Two M5 sealing screws hold a clear terminal cover on the slanted corners of a resin-cast transformer, and each needs a thread there that survives repeated opening by meter inspectors. The screw is 8 mm long and passes through a 1 mm washer and a 2 mm ear, which must seat on the corner's face. An earthed brass post, upright and 20 mm across, stands in the resin with its axis 26 mm behind that face and 9 mm to the side of the screw's, the indoor air may condense, and 12,000 pieces are needed a year.

A thread in cast resin would wear and chip, so this is a brass insert, turned from 8 mm hexagon bar and nickel plated against tarnish. The hexagon runs its whole length and keeps it from turning with the screw, with no extra operation. It leaves 1.5 mm of wall round the M5 thread.

The screw reaches 8 − 1 − 2 = 5 mm in. The thread is 7.5 mm deep, so the ear is clamped before the screw bottoms. The hole is blind, so no resin enters from behind.

The length of 15 mm stays over 2 mm clear of the earthed post. Near the closed end, 11 mm from the face, a groove 2 mm wide and 1 mm deep lets the resin hold the insert against the screw's pull. It lies beyond the thread, where the brass is almost solid.

The model, in OpenSCAD:

```openscad
// Cover insert.

$fn = 96;

M5 = [5, 4.2, 7.5, 10];  // d, drill, depth, drill_depth
DRILL_POINT = 118;
SEAL_AF = 8;
SEAL_L = 15;
SEAL_GROOVE = [11, 2, 1];  // start, width, depth
eps = 0.01;


module ring(bore, outside, width) {
    linear_extrude(width)
        difference() {
            circle(d = outside);
            circle(d = bore);
        }
}


// The room of a drilled hole with its point, down from z = 0.
module drilled(d, depth) {
    rotate_extrude()
        polygon([
            [0, eps],
            [0, -depth - d / 2 / tan(DRILL_POINT / 2)],
            [d / 2, -depth],
            [d / 2, eps]
        ]);
}


module blind_thread(d, drill, depth, drill_depth) {
    drilled(drill, drill_depth);
    translate([0, 0, -depth])
        cylinder(d = d, h = depth + eps);
}


// The room of a groove that keys an insert into the resin.
module anchor_groove(d, start, width, depth) {
    translate([0, 0, -start - width])
        ring(d - 2 * depth, 2 * d, width);
}


difference() {
    translate([0, 0, -SEAL_L])
        cylinder(r = SEAL_AF / 2 / cos(30), h = SEAL_L, $fn = 6);
    anchor_groove(SEAL_AF, SEAL_GROOVE[0], SEAL_GROOVE[1], SEAL_GROOVE[2]);
    blind_thread(M5[0], M5[1], M5[2], M5[3]);
}
```
